- Back half of a desk-speaker figure's body, used indoors; 100,000 a year. Datum in mm: x from centre, y behind the seam, z above desk.
- Front shell: 1.6 high lip; screw posts end at (±30.7, 3.2, 47.5) and (±21, −3, 14).
- Speaker: 40 across, rim 2 thick, facing rearward at y 35.4, z 47, on 2.5 foam.
- Speaker's cup: mouth y 31; screws at x, z (±12, 67), (±16.5, 30.5).
- Main board: back y 2.6; screws (±30.2, 63.2), (±24, 27); its ends, 14 wide left and 11.2 right, reach into the arm walls, to 2 and 1.9 below the surface.
- Helmet: shoulders at z 73 close on a 31x23 oblong skirt; lug backs y 2.6 at (±22, 67.9).
- Hose: 6 across, 5.8 barb, shoulder at (17.5, 37, 63.3).
- Arms: microSD left, USB-C right, at (±47.2, 58), rising 25°; 5 mm hand posts at (±43.2, 41.7), splayed 15.5°.
- Foot pads: 17x18x1.5, centred (±18.1, y 14).
- Load: 10 N pull on any part.

Speaker, main board and helmet all hang on this shell, so I let every post, seat and well point along y, and it draws from its mould that way. It is injection moulded in ABS with 2.2 mm walls. Only the pad recesses need a slide, from below.

The speaker needs depth, so a backpack 50.4 mm wide stands out to y 41. Inside it a 40.4 mm bore centres the driver, and a step at y 37.1 squeezes the foam from 2.5 to 1.7 mm. Sound leaves by 61 holes of 2 mm.

The bosses for board and helmet are long, so their pilot holes run on to the wall and leave no sink marks. The body screws sit in 4.8 mm wells, reached from behind.

A heel runs back under each leg to carry the foot pad, which ends at y 23. The hose's shoulder sits in a recess over a 1.6 mm web, and the barb spreads behind it.

The part in build123d (millimetres):

```python
"""Body rear."""

import functools
import math
from build123d import *

FRONT, REAR = -1, 1
HANDS = (1, -1)  # the figure's left side, then its right
DRAFT = 1.0
POST_DRAFT = 0.8
SLOPE = math.tan(math.radians(DRAFT))
WALL = 2.2
LIP_STEP, LIP_HIGH, LIP_PLAY = 1.25, 1.6, 0.1  # the locating lip on each front shell
REVEAL = 0.2  # the seam line
BOARD, BOARD_CORNER = 1.2, 0.8
FOAM_FITTED = 1.7
PILOT, CLEAR, BOSS, PIN_DRAFT = 1.85, 2.5, 4.8, 0.55  # the last on the pins that core a long boss to the wall
WELL, WELL_WALL, WELL_FLOOR = 4.8, 1.3, 1.8
TORSO = (0, 53.3, 0, 37.7, 35.2, 35, 30.5, 38.6, 0.74, 0.87)
ARM = (38.2, 46.5, 15.5, 12.4, 16.6, 12.4, 25.8, 16.7, 0.71, 0.71)
LEG = (18.1, 21, 0, 16.4, 21, 14.5, 45, 68, 0.78, 0.71)
HEEL = (18.1, 4, 0, 15.2, 0, 25, 32, 20, 0.74, 0.71)  # long enough to stand against a key press
ARM_BLEND, LEG_BLEND, PACK_BLEND = 4, 1.5, 3
SHOULDER_Z, SOLE_Z, SOLE_EDGE = 73, 0.7, 1.4
WRIST = 6  # below the arm's centre, along the arm
HAND_POST = 5
HAND_POST_OUT = 3.5
TOE_SEAT = (-29.5, -5.5, 19)  # y and z of its centre, radius
PAD, PAD_CORNER, PAD_Y = (17, 18, 1.5), 8, {FRONT: -10.8, REAR: 14}  # width, length, thickness: two under each foot
PACK = (50.4, 52, 47.4, 41)  # width, height, z of its middle, depth
PACK_CORNER, PACK_EDGE, PACK_DRAFT = 16.5, 9.5, 1.5
BODY_SCREWS = [(hand * x, z, y) for x, z, y in ((30.7, 47.5, 3.2), (21, 14, -3)) for hand in HANDS]  # x, z, where the bosses meet
NECK = (28, 20)  # oblong, so that the collar cannot turn
NECK_SCREWS, NECK_LUG = [(hand * 22, 67.9) for hand in HANDS], (16, 5.4, 2.6)  # two lugs on the flange: x of the root, width, y of the back
COLLAR_WALL = 1.4
DRIVER_Z = 47
DRIVER_D = 40
DRIVER_Y = 35.4
DRIVER_RIM = 2
GASKET = (40, 33.6)
GRILLE_HOLE, GRILLE_PITCH, GRILLE_RINGS = 2, 3.6, 4
CUP_MOUTH = 31
CUP_SCREWS = [(hand * x, DRIVER_Z + z) for x, z in ((12, 20), (16.5, -16.5)) for hand in HANDS]
MAIN_Y = 1.4  # the main board's front face
MAIN_SCREWS = [(hand * x, z) for x, z in ((30.2, 63.2), (24, 27)) for hand in HANDS]
PORT = (47.2, 58, 25)  # x and z where the card slot opens, and its slant
CARD_SUNK = 2.9
CARD_SLOT = [(-1, 13, -2.9, 2.2), (1.8, 11.5, -0.05, 1.1), (4, 11.5, -0.05, 1.1)]  # a funnel whose front is a scoop for a nail: depth, length, y of its front and rear
TONGUES = {1: (14, 2), -1: (11.2, 1.9)}
TONGUE_PLAY = 0.2
USB_OPENING = (9.4, 3.7)
USB_FLAT = 0.4
USB = (8.94, 3.26, 7.3)
HOSE_D, HOSE_X, HOSE_HOLE, HOSE_WEB = 6, 17.5, 4.8, 1.6
HOSE_BARB = (5.8, 4, 2.2)  # its shoulder and its tip across, and its length
HOSE_LEAD_IN = (0.5, 30)
HOSE_LOW = (37, 63.3)


def egg(size, sides, wall=0.0, hand=1, y=0.0, slope=0.0):
    """A rounded body of conic sections, widest on the seam: its front half, its rear half or both, less a wall all round; slope adds draft to a boxy one."""
    x, z, lean, wide, front, rear, up, down, plan, rise = size
    corner = ((1, 0), (1, 1), (0, 1))
    weights = [[u * v for v in (1, plan, 1)] for u in (1, rise, 1)]
    quarters = [(way * (wide - wall), high) for way in (1, -1) for high in (up - wall, wall - down)]
    depths = [side * ((rear if side == REAR else front) - wall) for side in sides]
    faces = [Face.make_bezier_surface([[(a * r * p * (1 - abs(b / a) * q * slope), b * r * q, c * h * (1 - abs(b / c) * r * q * slope)) for p, q in corner] for r, h in corner], weights)
             for a, c in quarters for b in depths]
    if len(sides) == 1:
        faces.append(Face(Wire([Edge.make_bezier(*[(a * r, 0, c * h) for r, h in corner], weights=[1, rise, 1]) for a, c in quarters])))
    return Solid(Shell(faces)).fix().moved(Location((hand * x, y, z), (0, -hand * lean, 0)))


def across(y, x=0.0, z=0.0):
    """A sketch plane square to the pull, in which x and y are the figure's x and z."""
    return Plane((x, y, z), x_dir=(1, 0, 0), z_dir=(0, -1, 0))


def beyond(point, normal):
    """All that lies on the side of a plane to which its normal points."""
    return Solid.make_box(400, 400, 200, Plane(point, z_dir=normal)).moved(Location(Plane(point, z_dir=normal).from_local_coords((-200, -200, 0)) - Vector(point)))


def past(y, side):
    return beyond((0, y, 0), (0, side, 0))


def level(z, side, up, draft=DRAFT):
    """All above (up = 1) or below (-1) a level that has draft away from the seam."""
    return beyond((0, 0, z), (0, side * math.tan(math.radians(draft)), up))


def post(x, z, tip, root, d, draft=POST_DRAFT):
    """A round post or hole along y: d across at its tip, and wider toward its root."""
    plane, high = Plane((x, tip, z), x_dir=(0, 0, 1), z_dir=(0, root - tip, 0)), abs(root - tip)
    if not draft:
        return Solid.make_cylinder(d / 2, high, plane)
    return Solid.make_cone(d / 2, d / 2 + high * math.tan(math.radians(draft)), high, plane)


def pilot(x, z, mouth, floor):
    """The drafted hole in a boss, in which a screw forms its thread."""
    return post(x, z, floor, mouth, PILOT - 2 * abs(floor - mouth) * math.tan(math.radians(POST_DRAFT)))


def cored(x, z, mouth, room):
    """A pilot that runs on to the wall of that room, so that its boss leaves no sink mark."""
    floor = max((point.Y for point, normal in room.find_intersection_points(Axis((x, 0, z), (0, 1, 0)))), key=abs)
    return post(x, z, mouth, floor, PILOT, -PIN_DRAFT)


def rib(x, z, tip, root, long, thick, turn=0.0, draft=POST_DRAFT):
    """A rib or notch along y: long x thick at its tip, and wider toward its root."""
    more = 2 * abs(root - tip) * math.tan(math.radians(draft))
    return Solid.make_loft([across(y, x, z) * Wire.make_rect(long + k, thick + k).rotate(Axis.Z, turn) for y, k in ((tip, 0), (root, more))], ruled=True)


def seam_face(half):
    return half.faces().filter_by(Plane.XZ).filter_by_position(Axis.Y, -0.01, 0.01).sort_by(SortBy.AREA)[-1]


def rebate(room):
    """The rear shell's seat for the lip."""
    return Solid.extrude(seam_face(room(LIP_STEP - LIP_PLAY)), (0, LIP_HIGH, 0))


def well(x, z, y, far, more=0.0):
    """The counterbore for a screw whose boss ends at y, widened and deepened by more."""
    return post(x, z, y + WELL_FLOOR * (1 - more / WELL_WALL), far, WELL + 2 * more)


def blend(body, limbs, radius):
    """Limbs grown on to a body, with the creases between them rounded."""
    whole = body.fuse(*limbs).solid()
    skins = [body.shell(), Compound([limb.shell() for limb in limbs])]
    ends = [face for limb in limbs for face in limb.faces().filter_by(GeomType.PLANE) if abs(face.normal_at().Z) > 0.9 and abs(face.center().X) > PACK[0] / 2]
    creases = [edge for edge in whole.edges().filter_by(GeomType.BSPLINE) if abs((edge @ 0.5).Y) > 0.01
               and all(skin.distance_to(edge @ 0.5) < 0.001 for skin in skins) and all(end.distance_to(edge @ 0.5) > 0.001 for end in ends)]
    return whole.fillet(radius, creases).solid()


def neck(more, low, high, draft=0.0):
    """The oblong neck between two heights, grown by more all round."""
    with BuildPart() as shape:
        with BuildSketch(Plane.XY.offset(low)):
            SlotOverall(NECK[0] + 2 * more, NECK[1] + 2 * more)
        extrude(amount=high - low, taper=draft)
    return shape.part


def arm_frame(hand):
    return Location((hand * ARM[0], 0, ARM[1]), (0, -hand * ARM[2], 0))


def port_frame(hand):
    """At the mouth of the card slot (left) or the USB opening (right): x points out of the arm, z to the front."""
    slant = math.radians(PORT[2])
    return Plane((hand * PORT[0], 0, PORT[1]), x_dir=(hand * math.cos(slant), 0, math.sin(slant)), z_dir=(0, -1, 0))


def arm(hand, side, wall=0.0):
    return egg(ARM, (side,), wall, hand).cut(arm_frame(hand) * level(wall - WRIST, side, -1)).solid()


def leg(hand, side, wall=0.0):
    shape = egg(LEG, (side,), wall, hand)
    return shape.fuse(egg(HEEL, (side,), wall, hand)).solid() if side == REAR else shape


def backpack(wall=0.0):
    with BuildPart() as pack:
        with BuildSketch(across(0, 0, PACK[2])):
            RectangleRounded(PACK[0] - 2 * wall, PACK[1] - 2 * wall, PACK_CORNER - wall)
        extrude(amount=wall - PACK[3], taper=PACK_DRAFT)
        fillet(pack.faces().sort_by(Axis.Y)[-1].edges(), PACK_EDGE - wall)
    return pack.part.solid()


def toe_seat(more=0.0):
    return Solid.make_cylinder(TOE_SEAT[2] + more, 100, Plane((-50, TOE_SEAT[0], TOE_SEAT[1]), x_dir=(0, 0, -1), z_dir=(1, 0, 0)))


@functools.cache
def body_skin(side):
    """Torso, arms, legs and backpack on one side of the seam."""
    skin = egg(TORSO, (side,))
    if side == REAR:
        skin = blend(skin, [backpack()], PACK_BLEND)
    skin = blend(skin, [arm(hand, side) for hand in HANDS], ARM_BLEND)
    skin = blend(skin, [leg(hand, side) for hand in HANDS], LEG_BLEND)
    with BuildPart() as body:
        add(skin)
        add([level(SHOULDER_Z, side, 1), beyond((0, 0, SOLE_Z), (0, 0, -1))], mode=Mode.SUBTRACT)
        fillet([edge for edge in body.edges().filter_by_position(Axis.Z, 0, SOLE_Z + 0.01) if abs((edge @ 0.5).Y) > 0.01], SOLE_EDGE)
        if side == FRONT:
            add(toe_seat(), mode=Mode.SUBTRACT)
    return body.part


@functools.cache
def body_room(side, wall=WALL):
    with BuildPart() as room:
        add(egg(TORSO, (side,), wall))
        for hand in HANDS:
            add(arm(hand, side, wall))
            add(leg(hand, side, wall))
        if side == REAR:
            add(backpack(wall))
        else:
            add(toe_seat(wall), mode=Mode.SUBTRACT)
        add([level(SHOULDER_Z - wall, side, 1), level(PAD[2] + wall * 0.8, side, -1)], mode=Mode.SUBTRACT)
    return room.part


def card_slot(side):
    """One shell's half of the funnel, open toward the other shell."""
    spans = [(depth, long, (front, 3) if side == FRONT else (-3, rear)) for depth, long, front, rear in CARD_SLOT]
    return Solid.make_loft([port_frame(1) * Wire.make_polygon([(-depth, i * long / 2, -span[j]) for i, j in ((-1, 0), (1, 0), (1, 1), (-1, 1))]) for depth, long, span in spans], ruled=True)


def card_guide(side):
    """Carries the funnel's throat on toward the card holder."""
    long, deep, (front, rear) = CARD_SLOT[-1][1] - 0.3, CARD_SUNK - 0.15, CARD_SLOT[-1][2:]
    near, far = (front, -6) if side == FRONT else (rear, MAIN_Y + BOARD)
    ends = (deep, deep + 6 * SLOPE) if side == FRONT else (TONGUES[1][1] - TONGUE_PLAY,) * 2
    return Solid.make_loft([port_frame(1) * Wire.make_polygon([(-x, i * long / 2, -y) for x, i in ((1, -1), (1, 1), (end, 1), (end, -1))]) for y, end in zip((near, far), ends)], ruled=True)


def seam_openings(side):
    """What both body shells leave open on their seam: neck, wrists, card slot and USB opening."""
    with BuildPart() as openings:
        add(neck(COLLAR_WALL + 0.3, SHOULDER_Z - 5, SHOULDER_Z + 2))
        for hand in HANDS:
            add(arm_frame(hand) * Solid.make_cylinder(HAND_POST / 2 + 0.12, WALL + 2, Plane((hand * HAND_POST_OUT, 0, -WRIST - 1))))
        add(card_slot(side))
        with BuildSketch(port_frame(-1) * Location(Plane((-4, 0, USB[1] / 2 - MAIN_Y), x_dir=(0, 1, 0), z_dir=(1, 0, 0)))):
            SlotOverall(*USB_OPENING)
            if side == FRONT:  # straight on through the lip
                Rectangle(*USB_OPENING, align=(Align.CENTER, Align.MAX))
        extrude(amount=8)
    return openings.part


def pad_recesses(side):
    with BuildPart() as recesses:
        with BuildSketch():
            with Locations(*[(hand * LEG[0], PAD_Y[side]) for hand in HANDS]):
                RectangleRounded(PAD[0] + 0.4, PAD[1] + 0.4, PAD_CORNER + 0.2)
        extrude(amount=PAD[2])
    return recesses.part


def plug_flat(side):
    """A flat round the USB opening, so that a Type-C plug's grip, 0.45 ahead of the receptacle, goes right home."""
    port = port_frame(-1)
    return beyond(port.from_local_coords((-USB_FLAT, 0, 0)), port.x_dir + (0, side * SLOPE, 0))


def tongue_room(hand):
    """A pocket in the arm's wall for the main board's end."""
    wide, deep = TONGUES[hand]
    with BuildPart() as pocket:
        with BuildSketch(port_frame(hand).offset(-MAIN_Y - BOARD - 0.15)):
            with Locations((TONGUE_PLAY - deep, 0)):
                RectangleRounded(4, wide + 2 * TONGUE_PLAY, BOARD_CORNER + TONGUE_PLAY, align=(Align.MAX, Align.CENTER))
        extrude(amount=MAIN_Y + BOARD + 0.15)
    return pocket.part


def grille_holes():
    return [(ring * GRILLE_PITCH * math.sin(a), DRIVER_Z + ring * GRILLE_PITCH * math.cos(a))
            for ring in range(GRILLE_RINGS + 1) for a in [k * math.pi / (3 * ring or 1) for k in range(6 * ring or 1)]]


def hose_socket(x, z, y, more=0.0):
    """The recess for a shoulder of the hose, widened and deepened by more."""
    return post(x, z, y - HOSE_WEB * more / WELL_WALL, y + 10, HOSE_D + 0.2 + 2 * more)


def hose_hole(z, y):
    """Through the web of a hose socket, with a lead-in for the barb."""
    deep, angle = HOSE_LEAD_IN
    return post(HOSE_X, z, y - deep, y - HOSE_WEB - 0.4, HOSE_HOLE, 0).fuse(post(HOSE_X, z, y - deep, y + 0.2, HOSE_HOLE, angle))


def barb_room(z, y):
    """Behind the web of a hose socket, for the barb to spread in."""
    return post(HOSE_X, z, y - HOSE_WEB, y - HOSE_WEB - 8, HOSE_BARB[0] + 0.1)


skin, room = body_skin(REAR), body_room(REAR)
core = body_room(REAR, WALL / 2)
inner, seat = PACK[3] - WALL, DRIVER_Y + FOAM_FITTED
with BuildPart() as inside:
    add(post(0, DRIVER_Z, DRIVER_Y - DRIVER_RIM + 0.4, PACK[3], DRIVER_D + 3))
    add([post(x, z, CUP_MOUTH, PACK[3], BOSS) for x, z in CUP_SCREWS])
    add([post(x, z, MAIN_Y + BOARD, PACK[3], BOSS) for x, z in MAIN_SCREWS])
    add([post(x, z, NECK_LUG[2], PACK[3], BOSS) for x, z in NECK_SCREWS])
    add([rib(x, z + 3, NECK_LUG[2] + 0.3, PACK[3], 2.4, 3) for x, z in NECK_SCREWS])
    add([well(x, z, y, PACK[3], WELL_WALL) for x, z, y in BODY_SCREWS])
    add(hose_socket(HOSE_X, HOSE_LOW[1], HOSE_LOW[0], WELL_WALL))
    add(past(3.1, FRONT).fuse(core), mode=Mode.INTERSECT)
with BuildPart() as shell:
    add(skin)
    add([room, rebate(lambda wall: body_room(FRONT, wall))], mode=Mode.SUBTRACT)
    add(past(REVEAL, FRONT), mode=Mode.SUBTRACT)
    add([inside.part, card_guide(REAR) & body_room(REAR, 0.9)])
    add([seam_openings(REAR), pad_recesses(REAR), plug_flat(REAR)], mode=Mode.SUBTRACT)
    add([tongue_room(hand) for hand in HANDS], mode=Mode.SUBTRACT)
    add([post(0, DRIVER_Z, seat, DRIVER_Y - DRIVER_RIM + 0.3, DRIVER_D + 0.4), post(0, DRIVER_Z, inner, seat - 1, GASKET[1] + 1)], mode=Mode.SUBTRACT)
    add([post(x, z, inner - 1, PACK[3] + 1, GRILLE_HOLE, 0) for x, z in grille_holes()], mode=Mode.SUBTRACT)
    add([pilot(x, z, CUP_MOUTH, CUP_MOUTH + 5.6) for x, z in CUP_SCREWS], mode=Mode.SUBTRACT)
    add([cored(x, z, MAIN_Y + BOARD, room) for x, z in MAIN_SCREWS] + [cored(x, z, NECK_LUG[2], room) for x, z in NECK_SCREWS], mode=Mode.SUBTRACT)
    for x, z, y in BODY_SCREWS:
        add([well(x, z, y, PACK[3]), post(x, z, y, y + 3, CLEAR, 0)], mode=Mode.SUBTRACT)
    add([hose_socket(HOSE_X, HOSE_LOW[1], HOSE_LOW[0]), hose_hole(HOSE_LOW[1], HOSE_LOW[0])], mode=Mode.SUBTRACT)
    add(barb_room(HOSE_LOW[1], HOSE_LOW[0]), mode=Mode.SUBTRACT)

result = shell.part
```
